- Closes one end of a servo motor's rotor and gives metal to drill away when the rotor is balanced.
- Shaft seat: 34.06 mm. At one end of the rotor a 37 mm collar stands 5 mm from the stack; the same ring must fit both ends.
- Stack: steel sheets, 71 mm across. Its end face has five pegs, 2 mm wide and 0.25 mm high, on a radius of 29 mm.
- Magnets lie round the stack out to a radius of 39.1 mm, under a band that ends at 39.35 mm. The stator's bore is 80 mm.
- It turns at 1,500 rpm, both ways, and must not work loose.
- Two a motor, 12,000 a year.

A plain ring does both jobs, so it is turned from steel tube and parted off. Free-cutting steel suits the lathe and the balancing drill. Being magnetic, it draws a little flux from the magnets' ends, which I accept for the price.

The bore is 34 mm, a press of 0.06 mm on the shaft. The ring is 5 mm thick, as the collar allows, and that leaves depth for drilling.

At 76 mm across it covers most of each magnet's end, yet stays inside the band and 2 mm off the stator's bore. Drilling near the rim removes the least metal for a given correction.

The face toward the stack is relieved by 0.4 mm inside 64 mm, so the 0.25 mm pegs don't touch. The ring then bears on the stack's outer 3.5 mm, where loose sheets would fan out.

CAD program (build123d, mm):

```python
"""Balance ring. Its rim, at z = RING_T, bears on the stack."""

import math
from build123d import *

LEAD_IN = 0.5
CORE_SEAT = 34
RING_D, RING_T, RING_RELIEF = 76, 5, (64, 0.4)  # balance rings, relieved for the pegs


def half_section(points, corners=(), radius=1):
    """A half section through the axis from points (r, z); the corners listed by number are rounded."""
    with BuildSketch(Plane.XZ) as section:
        Polygon(*points, align=None)
        if corners:
            fillet([v for v in section.vertices() if any(math.dist((v.X, v.Y), points[k]) < 0.01 for k in corners)], radius)
    return section.sketch


a, b, c, rim, floor = CORE_SEAT / 2, RING_D / 2, LEAD_IN, RING_RELIEF[0] / 2, RING_T - RING_RELIEF[1]
with BuildPart() as ring:
    revolve(half_section([(a + c, 0), (b - c, 0), (b, c), (b, RING_T - c), (b - c, RING_T), (rim, RING_T), (rim, floor), (a + c, floor), (a, floor - c), (a, c)]), Axis.Z)

result = ring.part
```
